Datum: the centre of an air window, 60 x 16 mm with 2.5 mm corners, in a floor robot.
- The part carries dirt and air from a moving roller tray into a lift-out bin.
- Bin side: it is fixed to the outer face of the bin's well, round an opening of 68.8 x 24.8 mm. The bin's wall stands 2.7 mm beyond that face, and slides past vertically whenever the bin is lifted out.
- Tray side: a flat face with the same window, 7.5 mm in front of the well.
- The tray's face moves 7.1 mm up and 2.8 mm down from rest, and the gap changes by +1.5 to -0.4 mm.
- The tray presses on the floor with only 1.6 N, which the duct must disturb as little as possible.
- Suction up to 3,000 Pa; dust, grit and hair.
- 200,000 needed each year.

With 1.6 N to play with, stiffness decides everything. A plain sleeve 7.5 mm long would have to stretch to follow a 7 mm rise. A single fold, 5.5 mm deep, stores the length instead. Its wall is 0.6 mm, in TPE of 20 Shore A, about as soft as moulds reliably. I still expect it to resist noticeably, and the force is to be measured on the tray.

Both ends have flanges 1 mm thick for bonding. The rear one overlaps the well's opening by 2 mm all round, and the front one is 3.5 mm wide.

The same piece seals the bin. A lip of 0.8 mm flares outward at 45 degrees and reaches 3.1 mm toward the bin, which bends it by 0.4 mm. Suction inside draws it tighter, while the bin can still slide past.

Two slides form the outside of the fold. Inside it is an undercut, but the wall is soft enough to be stripped off the core.

The model, in CadQuery:

```python
"""Inlet duct. The window's centre lies at x = 0, y = 32, with y up; z = 0 is the well's outer face, and +z points to the tray."""

from math import atan2, cos, degrees, sqrt
import cadquery as cq

ROLLER_Y = 26
TRAY_R = 21.5
INLET = (-30, 30, 24, 40)
WELL = (-84, 84, -64, -5.4)
SEAL_LIP = (0.8, 3.1)
FOLD = (0.6, 5.5)


def window(sizes, grow=0):
    a, b, low, high = sizes
    return (
        cq.Sketch()
        .push([((a + b) / 2, (low + high) / 2)])
        .rect(b - a + 2 * grow, high - low + 2 * grow)
        .reset()
        .vertices()
        .fillet(2.5 + grow)
    )


def drafted(outline, z0, z1, draft=0):
    """The outline, true at z0, carried up to z1. It narrows on the way by the draft."""
    return cq.Workplane("XY", origin=(0, 0, z0)).placeSketch(outline).extrude(z1 - z0, taper=draft)


LIP_ROOM = sum(SEAL_LIP) + 0.5
DUCT_Y = (WELL[3] + 2.5, ROLLER_Y - TRAY_R + 0.1)


def seal_lip(sizes):
    """A thin lip round a window, flared at 45 degrees. The bin bends it by 0.4, the suction presses it on, and its friction keeps the bin in."""
    thickness, reach = SEAL_LIP
    outside = drafted(window(sizes, reach + thickness * sqrt(2)), -reach, 0, 45)
    return outside.cut(drafted(window(sizes, reach), -reach, 0, 45))


length, (wall, depth) = DUCT_Y[1] - DUCT_Y[0], FOLD
slope = atan2(depth, length / 2 - 1)

flanges = (
    drafted(window(INLET, LIP_ROOM + 2), 0, 1)
    .union(drafted(window(INLET, 3.5), length - 1, length))
    .cut(drafted(window(INLET), 0, length))
)

# The fold is widest at mid-length, and its two halves are alike
fold = (
    drafted(window(INLET, depth + wall / cos(slope)), length / 2, length - 1, degrees(slope))
    .cut(drafted(window(INLET, depth), length / 2, length - 1, degrees(slope)))
    .mirror("XY", (0, 0, length / 2), union=True)
)

result = flanges.union(fold).union(seal_lip(INLET))
```
